The sliding front door of a gear grinding machine's cabin closes against a post. Design the post's upright upper length. Heights count from the floor, depths from the front skin, and widths leftward from the closed door's edge.

- A safety edge, 25 mm thick and 46 mm deep, fills the gap from the door's edge to the post and is glued to it.
- A hinged corner door ends 66 mm from the door's edge.
- At 1,120 mm the front folds inward by 40°. A leaning length of the same section carries the post on from there.
- A head tube, 38.1 mm wide and 76.2 mm high, butts against the post's back, 25.4 mm behind the skin. Its top lies at 2,195 mm.
- The door's interlock hangs on that same back and can pull sideways with 1,300 N at 1,716 mm.
- Oil mist reaches the post.
- 40 a year are needed.

The gap between safety edge and corner door is 41 mm, so a standard box tube 38.1 mm wide fits and leaves 3 mm for the corner door. Its depth of 50.8 mm carries the 46 mm safety edge, and puts its front 25.4 mm proud of the skin.

S235 tube is sawn to length, welded to its neighbours and painted. The lower end is mitred at 20°, half the fold, so that both lengths show the same outline at the joint. The upper end is square and level with the head tube. No neighbour covers it, and through an open end oil mist would settle inside, where no paint reaches. So an S235 plate, 44 × 31 mm and 3.2 mm thick, its corners broken, is set flush in the end and welded all round. That is done before the lower end is joined, so that the hot air can escape. Along its front the piece measures 1,085 mm.

The wall is 3.175 mm. If the head tube gave no support at all, the interlock would bend the post at the knee with 1,300 N · 605 mm / 5,760 mm³ = 137 MPa, against a yield of 235. The interlock also pulls behind the tube's middle and twists it, which a closed section resists far better than an angle.

CAD program (build123d, mm):

```python
"""Door post. z counts from the floor. The front skin lies at y = -170, and +y leads inward; the closed door's edge lies at x = -790, and -x leads left."""

from build123d import *

X = Vector(1, 0, 0)
CUT, KEEP = Mode.SUBTRACT, Mode.INTERSECT
DECK = 790
RIM_TOP = 880
SHEET = 2.28
FRONT = -170
TOP = 2170
CREASE, SKIRT_FOOT = 1120, 920
ROOF_BEAM_Y = 1110
HOOD_LAP = 25
TUBE_WALL = 3.175
POST_X = (-853.1, -815)
POST_PROUD = 25.4
POST_DEPTH = 50.8


def size(span):
    return span[1] - span[0]


def grown(span, by):
    return (span[0] - by, span[1] + by)


def section_plane(axis, span):
    """The plane on which a section along that axis is drawn: y, z for "X"; x, z for "Y"; x, y for "Z"."""
    return {"X": Plane.YZ.offset(span[0]), "Y": Plane.XZ.offset(-span[1]), "Z": Plane.XY.offset(span[0])}[axis]


def outline(corners):
    """A face from its corners; a third number rounds that corner."""
    with BuildSketch(mode=Mode.PRIVATE) as shape:
        area = sum(a[0] * b[1] - a[1] * b[0] for a, b in zip(corners, [*corners[1:], corners[0]]))
        Polygon(*[tuple(c[:2]) for c in corners[::1 if area > 0 else -1]], align=None)
        for c in corners:
            if len(c) > 2 and c[2]:
                fillet(shape.vertices().sort_by_distance((c[0], c[1], 0))[0], c[2])
    return shape.sketch


def oblong(u, v, r=0):
    return [(u[0], v[0], r), (u[1], v[0], r), (u[1], v[1], r), (u[0], v[1], r)]


def prism(axis, corners, span, mode=Mode.ADD):
    plane = section_plane(axis, span)
    extrude(plane * (corners if isinstance(corners, Face) else outline(corners)), size(span), dir=plane.z_dir, mode=mode)


def beside(line, by):
    """The line that runs at that distance to the right of a line of corners."""
    ways = [(Vector(*b) - Vector(*a)).normalized() for a, b in zip(line, line[1:])]
    sides = [Vector(w.Y, -w.X) for w in ways]
    shifts = [sides[0], *((a + b) / (1 + a.dot(b)) for a, b in zip(sides, sides[1:])), sides[-1]]
    return [(p[0] + by * s.X, p[1] + by * s.Y) for p, s in zip(line, shifts)]


def mitred_tube(x, front, back, wall=TUBE_WALL):
    """A box tube that lies between two edges of a section across x, cut off at their ends."""
    way = Vector(0, *front[1]) - Vector(0, *front[0])
    deep = (Vector(*back[0]) - Vector(*front[0])).cross(Vector(way.Y, way.Z).normalized()).Z
    plane = Plane((0, *front[0]), X, way).offset(-60)
    for inset, r, mode in ((0, 1.5 * wall, Mode.ADD), (wall, wall / 2, CUT)):
        extrude(plane * outline(oblong(grown(x, -inset), grown(sorted((0, deep)), -inset), r)), way.length + 120, dir=plane.z_dir, mode=mode)
    prism("X", [tuple(Vector(*a) + (Vector(*a) - Vector(*b)) * 0.2)[:2] for a, b in (*zip(front, back), *zip(back[::-1], front[::-1]))], grown(x, 1), KEEP)


HOOD_LINE = [(-SHEET, DECK), (-SHEET, SKIRT_FOOT), (FRONT, CREASE), (FRONT, TOP), (ROOF_BEAM_Y + HOOD_LAP, TOP)]
POST_TOP = TOP + POST_PROUD
POST_FOOT = RIM_TOP + 6.35


def post_edge(line, by, bottom, top):
    """Foot, knee and head of an edge that runs beside the skirt and the face."""
    (y0, z0), (y1, z1), _ = beside(line[1:4], by)
    return [(y0 + (y1 - y0) * (bottom - z0) / (z1 - z0), bottom), (y1, z1), (y1, top)]


x = POST_X
line = HOOD_LINE
front = -POST_PROUD
back = POST_DEPTH - POST_PROUD
bottom = POST_FOOT
top = POST_TOP
upper = 1
wall = TUBE_WALL

with BuildPart() as tube:
    mitred_tube(x, *(post_edge(line, by, bottom, top)[upper:upper + 2] for by in (front, back)), wall)
    prism("Z", oblong(grown(x, -wall / 2), grown((FRONT + front, FRONT + back), -wall / 2), wall), (top - wall, top))  # a plate welded into the upper end keeps oil mist out; it is drawn into the walls by its weld

result = tube.part
```
